- Job: upper side member of a laser cutter's welded bed; it carries one guide rail of the moving gantry. The same part must serve left and right.
- Datum: middle of its length, centreline, top face. y runs to the rear, x outward.
- Below: six posts, 150 square, at y = -2010 and every 790 from there. Cross members 100 square meet the inner side at the same places.
- On top: two rail pads, 110 wide, together 4000 long, centred on x = -14, y = 0. Sixteen M10 screws, 250 apart, at x = -3.
- Also on top, M5: front cover at x = ±50, y = -2068; sensor brackets at x = 63, y = -1685 ± 13 and, on the right side only, 1740 ± 13.
- A plate closes the rear end at y = 2100. Eleven cover lugs are welded to the outer side.
- Load: 4 kN from the gantry anywhere between two posts.
- 400 a year.

The rail must not sag between posts, and everything else is welding surface and threads. A stock hollow section does both, so I take S235 tube, 200 x 150 with a 10 mm wall, sawn to 4200 and painted with the bed.

I is (200 x 150³ - 180 x 130³) / 12 = 23 x 10⁶ mm⁴. With 4 kN in the middle of a 790 bay, taken as simply supported, it bends 4000 x 790³ / (48 x 210,000 x 23 x 10⁶) = 0.0085 mm. The 200 width gives the 150 posts a weld ledge on both sides and leaves room for the sensor brackets beside the pads.

The 10 mm wall takes M10 and M5 threads directly, so no inserts are needed. For the left side the tube is turned end for end. The cover holes are therefore repeated at y = 2068 and the front sensor's pair at y = 1685. A few spare holes cost less than two versions.

The part in build123d (millimetres):

```python
"""Top tube. The origin is in the middle of its section, 75 below the top face."""

import math
from build123d import *

T = 2
Y_RANGE = (-50, 3050)
Y_OVERRUN = 35
TUBE_X, TUBE_Y = 1000, (230, 4430)
TUBE_MID, TUBE_L = sum(TUBE_Y) / 2, TUBE_Y[1] - TUBE_Y[0]
TOP_TUBE = (200, 150, 10)
CAP_SCREWS = [(TUBE_X + x, 262) for x in (-50, 50)]
RAIL_30, BLOCK_30 = (28, 26, 20, 80, 8, 14, 12), (45, 6, 60, 98, 70, 40, 8, 10)
MODULE = 2
RACK = 24
RAIL_X = 970
RAIL_MID = TUBE_MID
PAD = (110, 2000, 17)
PAD_X = 986
RACK_X = 1032
PAD_RIB = (RAIL_X + RAIL_30[0] / 2 - PAD_X, RACK_X + MODULE - RACK - PAD_X)
PAD_Y = [RAIL_MID + k * PAD[1] / 2 for k in (-1, 1)]
PAD_PITCH = 250
Y_BLOCKS = (695, 1020)
BRACKET_HOLES = [(17, y) for y in (-13, 13)]
Y_SWITCH_X = 1046
X, Y, Z = Vector(1, 0, 0), Vector(0, 1, 0), Vector(0, 0, 1)
CUT = Mode.SUBTRACT
SIDES = (1, -1)
UPRIGHT = (Align.CENTER, Align.CENTER, Align.MIN)


def across(axis):
    """The sketch plane square to an axis, and the way along it. Sketches read (y, z), (x, z) and (x, y)."""
    return (axis, axis.z_dir) if isinstance(axis, Plane) else {"X": (Plane.YZ, X), "Y": (Plane.XZ, Y), "Z": (Plane.XY, Z)}[axis]


def bent_line(points, closed):
    """Lines and arcs through corners (a, b) or (a, b, radius)."""
    spots, runs = [Vector(*p[:2]) for p in points], []
    for k, (p, corner) in enumerate(zip(points, spots)):
        if len(p) == 2:
            runs.append([corner])
            continue
        back, ahead = (spots[k - 1] - corner).normalized(), (spots[(k + 1) % len(spots)] - corner).normalized()
        half = math.radians(back.get_angle(ahead)) / 2
        reach = p[2] / math.tan(half)
        runs.append([corner + back * reach, corner + (back + ahead).normalized() * (p[2] / math.sin(half) - p[2]), corner + ahead * reach])
    edges = []
    for run, following in zip(runs, runs[1:] + runs[:closed]):
        edges += [Edge.make_three_point_arc(*run)] if len(run) == 3 else []
        edges += [Edge.make_line(run[-1], following[0])] if (run[-1] - following[0]).length > 1e-6 else []
    return Wire(edges)


def oblong(a, b, width, height, radius=0):
    """The corners of a rectangle about (a, b)."""
    return [(a + i * width / 2, b + k * height / 2, radius)[:3 if radius else 2] for i, k in ((-1, -1), (1, -1), (1, 1), (-1, 1))]


def prism(axis, start, end, *outlines, mode=Mode.ADD):
    """Extrudes outlines (lists of corners, or faces) from start to end along an axis."""
    plane, way = across(axis)
    faces = [Face(bent_line(o, True)) if isinstance(o, list) else o for o in outlines]
    extrude([Pos(way * start) * plane.location * face for face in faces], amount=end - start, dir=way, mode=mode)


def rounds(points, way, d, length, mode=Mode.ADD):
    """Cylinders that start at the points and run along way."""
    with Locations(*[Plane(p, z_dir=way).location for p in points]):
        Cylinder(d / 2, length, align=UPRIGHT, mode=mode)


def holes(points, way, d, depth=T):
    rounds(points, way, d, depth, CUT)


def tube(axis, start, end, size):
    """Rectangular hollow section (width, height, wall) about an axis."""
    width, height, wall = size
    prism(axis, start, end, Face(bent_line(oblong(0, 0, width, height, 2 * wall), True), [bent_line(oblong(0, 0, width - 2 * wall, height - 2 * wall, wall), True)]))


def row(length, pitch, middle=0):
    """Evenly spaced places along a length."""
    count = int((length - 16) // pitch) + 1
    return [middle + pitch * (k - (count - 1) / 2) for k in range(count)]


Y_SWITCHES = [block_y - way * BLOCK_30[4] / 2 + end + way * Y_OVERRUN for block_y, end, way in zip(Y_BLOCKS, Y_RANGE, SIDES)]
PAD_SCREWS = [(sum(PAD_RIB) / 2, y) for y in row(PAD[1], PAD_PITCH)]

with BuildPart() as part:
    tube("Y", -TUBE_L / 2, TUBE_L / 2, TOP_TUBE)
    holes([(x - TUBE_X, s * (y - TUBE_MID), TOP_TUBE[1] / 2) for x, y in CAP_SCREWS for s in SIDES], -Z, 5, TOP_TUBE[2])
    holes([(Y_SWITCH_X + dx - TUBE_X, y + dy - TUBE_MID, TOP_TUBE[1] / 2) for y in (*Y_SWITCHES, 2 * TUBE_MID - Y_SWITCHES[0]) for dx, dy in BRACKET_HOLES], -Z, 5, TOP_TUBE[2])
    holes([(PAD_X + x - TUBE_X, middle + y - TUBE_MID, TOP_TUBE[1] / 2) for middle in PAD_Y for x, y in PAD_SCREWS], -Z, 10, TOP_TUBE[2])

result = part.part
```
